Fifty times a year we need the pivot between a demolition robot's forearm and the cylinder that swings it. From the joint's centre plane, two 10 mm lugs with 25 mm bores stand from 30 to 40 mm out on each side. Between them turns the cylinder's eye, with two bronze bushes of 25 mm bore, whose inner ends stop 5 mm from the centre. Outside the left lug lies a 6 mm plate with a slot 18.4 mm wide, which is to stop rotation. A cap closes each end, held by an M8 x 20 screw; the right one is drilled for grease, which must reach the bushes. The cylinder pushes with up to 33 kN and swings slowly through part of a turn, in concrete dust and under hammering.

Each lug takes half of 33 kN. Over a 24.95 mm section with its grease bore that is 37 MPa in shear. The bushes press 19 mm inboard of the lugs' middles, so bending governs: 16.6 kN x 19 mm = 316 N m, or about 260 MPa at the cross hole if the load lined up with it. 42CrMo4 carries that, and its skin can be induction-hardened against grit and then ground.

Two flats, 18 mm apart and 5.5 mm long, sit in the slotted plate. They end 0.5 mm short of its face, so the cap pulls their shoulders against the plate. The other end stands 0.5 mm proud of its lug, so that cap does not squeeze the fork.

Both ends are tapped M8. A 6.8 mm bore links them, and a 3 mm cross hole at the joint's centre plane lets grease out between the bushes.

CAD program (CadQuery, mm):

```python
"""Lug pin."""

import cadquery as cq

PIN_BORE, PIN_PLAY, PIN_PROUD = 25, 0.05, 0.5
THREAD_D, TAP_DRILL = 8, 6.8
SIDES = (-1, 1)  # of the pin's axis, for the two flats

FORK_W = 60
LUG_T = 10
PIN_THREAD = 18
GREASE_D = 3
TANG_L = 5.5
TANG_FLATS = 18

fork = (FORK_W + 2 * LUG_T) / 2
low, high = -fork - TANG_L, fork + PIN_PROUD

pin = (
    cq.Workplane("XY", origin=(0, 0, low))
    .circle((PIN_BORE - PIN_PLAY) / 2)
    .extrude(high - low)
    .edges("%CIRCLE")
    .chamfer(1)
)

# What two flats take off a round end
flats = (
    cq.Workplane("XY", origin=(0, 0, low))
    .pushPoints([(side * (TANG_FLATS / 2 + 5), 0) for side in SIDES])
    .rect(10, 2 * TANG_FLATS)
    .extrude(TANG_L)
)

# Cap threads in both ends, and a greaseway between them that opens to the bushes
threads = (
    cq.Workplane("XY", origin=(0, 0, low))
    .circle(THREAD_D / 2)
    .extrude(PIN_THREAD)
    .union(
        cq.Workplane("XY", origin=(0, 0, high))
        .circle(THREAD_D / 2)
        .extrude(-PIN_THREAD)
    )
)
greaseway = cq.Workplane("XY", origin=(0, 0, low)).circle(TAP_DRILL / 2).extrude(high - low)
outlet = cq.Workplane("YZ").circle(GREASE_D / 2).extrude(PIN_BORE / 2, both=True)

result = pin.cut(flats).cut(threads).cut(greaseway).cut(outlet)
```
